A track's front idler wheel runs in a fork that slides to set the tension, and this is the fork's crosspiece. With the idler's axis as datum, the two fork arms need 190.6 mm between their inner faces. The sliding tongue, 60 mm wide and 40 mm high, begins 148 mm behind the axis, with its middle 9.5 mm above it. The idler's rim has a radius of 100 mm. A kerb can lift the idler with 1,400 N, in the worst case all through one arm, whose middle is up to 108 mm from the wheel's. Track tension pulls rearward with about 1,900 N. The place is wet and muddy, and 400 forks are built a year.

A load on one arm twists this piece as well as bending it, so it has to be a closed tube. Only 48 mm lie between the idler's rim and the tongue; a 40 mm square tube uses them and leaves 8 mm for the wheel to turn.

With a 3 mm wall in S235, the kerb load twists it with 1,400 N x 128 mm = 179 N m, a shear of 22 MPa. It bends it at the tongue's edge with 1,400 N x 78 mm = 109 N m, or 23 MPa. The track's pull, shared by both arms, adds about 15 MPa.

Sawn to 190.6 mm, it sets the distance between the arms, which are welded over its ends. The outer arm, a tube 50 mm high with its middle level with the idler's axis, ends 4.5 mm below this tube's top, and past its rounded edge a slit of about 2.4 mm leads into the bore. Left open, it would let in mud and water, so the weld along the top fills it: a MIG bead, woven from this tube's 3 mm edge across to the arm's rounded one, without a break over the full 40 mm. The welded fork is zinc-plated. Two 6 mm holes underneath, 15 mm from the ends, let the bath run out, and later any water.

The part in CadQuery (millimetres):

```python
"""Yoke. The origin is the tube's middle, 128 behind the idler's axis and 9.5 above it; x runs along the tube, y to the rear, z up."""

import cadquery as cq

SIDES = (1, -1)  # left, right
WEEP_D = 6
IDLER_W = 182
FORK_PLAY = 0.6  # set by a gauge as the fork is welded; where the idler, which is nylon, swells more, the arm springs
IDLER_SPACER_L = 4
FORK_W = IDLER_W + 2 * IDLER_SPACER_L + FORK_PLAY
YOKE = 40
YOKE_WALL = 3
WEEP_AT = 15


def tube(w, h, wall, length):
    outer = cq.Workplane("YZ").rect(w, h).extrude(length / 2, both=True).edges("|X").fillet(1.5 * wall)
    inner = (
        cq.Workplane("YZ")
        .rect(w - 2 * wall, h - 2 * wall)
        .extrude(length / 2, both=True)
        .edges("|X")
        .fillet(0.5 * wall)
    )
    return outer.cut(inner)


weeps = (
    cq.Workplane("XY", origin=(0, 0, -YOKE / 2))
    .pushPoints([(s * (FORK_W / 2 - WEEP_AT), 0) for s in SIDES])
    .circle(WEEP_D / 2)
    .extrude(YOKE_WALL)
)

yoke = tube(YOKE, YOKE, YOKE_WALL, FORK_W)  # the weld along the top fills the slit over the outer arm
yoke = yoke.cut(weeps)

result = yoke
```
